- Job: a post that holds the top plate of a small filming quadcopter above its bottom plate, at the nose.
- Datum: the bottom plate's upper face, z = 0. The top plate's underside lies at z = 30 mm.
- Both plates are phenolic laminate with 3.2 mm holes on the post's axis. An M3 screw enters from each side and reaches 5.5 mm past the plate's face.
- Room: beside two of the four posts, an upright camera plate stands 3.5 mm from the axis.
- Load: a 120 g camera sits above. At 8 g it pulls 9.4 N, most of it on two of the four posts. The screws' clamping force adds to this.
- The post must fit either way up.
- Outdoor use, dry weather.
- 1,200 a year.

The flight load is slight: at most 4.7 N on a 5 mm post around an M3 thread is 0.4 MPa. Threads and clamping on soft laminate decide the shape. I turn the post from aluminium 6061, which is light and takes a clean M3 thread.

Each end is a 6 mm collar, 5 mm long. With its 0.3 mm chamfer it bears on about 15 mm² round the hole. A plain 5 mm end would have half that and sink into the laminate sooner. The collar still clears the camera plate by 0.5 mm. Between the collars the post narrows to 5 mm through short cones, which saves weight.

The threads are 7 mm deep, so a screw that enters 5.5 mm never bottoms. The tap drill goes to 9.5 mm to leave room for the tap's lead. The two holes do not meet, and both ends are alike.

The model, in build123d:

```python
"""Long standoff."""

from build123d import *

LONG_L = 30
LONG_D = 6
LONG_END_L = 5
STANDOFF_D = 5
STANDOFF_THREAD, STANDOFF_DRILL = 7, 9.5  # depths of thread and of tap drill


def revolved(profile):
    """A solid of revolution about z, from points (radius, z)."""
    with BuildPart() as part:
        with BuildSketch(Plane.XZ):
            Polygon(*profile, align=None)
        revolve(axis=Axis.Z)
    return part.part


def tapped(d, pitch, thread, drill):
    """A blind tapped hole that goes up from z = 0, with its tap drill and the drill's point."""
    core = (d - pitch) / 2
    return revolved([(0, 0), (d / 2, 0), (d / 2, thread), (core, thread), (core, drill), (0, drill + 0.6 * core)])


def standoff_profile(length, end_d):
    """Points (radius, z) of a standoff's outside; ends that are thicker than the middle are collars."""
    end, waist, edge = end_d / 2, STANDOFF_D / 2, 0.3
    half = [(end - edge, 0), (end, edge)] + ([(end, LONG_END_L), (waist, LONG_END_L + 1.5)] if end > waist else [])
    return half + [(radius, length - z) for radius, z in half[::-1]]


length = LONG_L
end_d = LONG_D

hole = tapped(3, 0.5, STANDOFF_THREAD, STANDOFF_DRILL)
with BuildPart() as post:
    add(revolved([(0, 0), *standoff_profile(length, end_d), (0, length)]))
    with Locations(Location(), Location((0, 0, length), (180, 0, 0))):
        add(hole, mode=Mode.SUBTRACT)

result = post.part
```
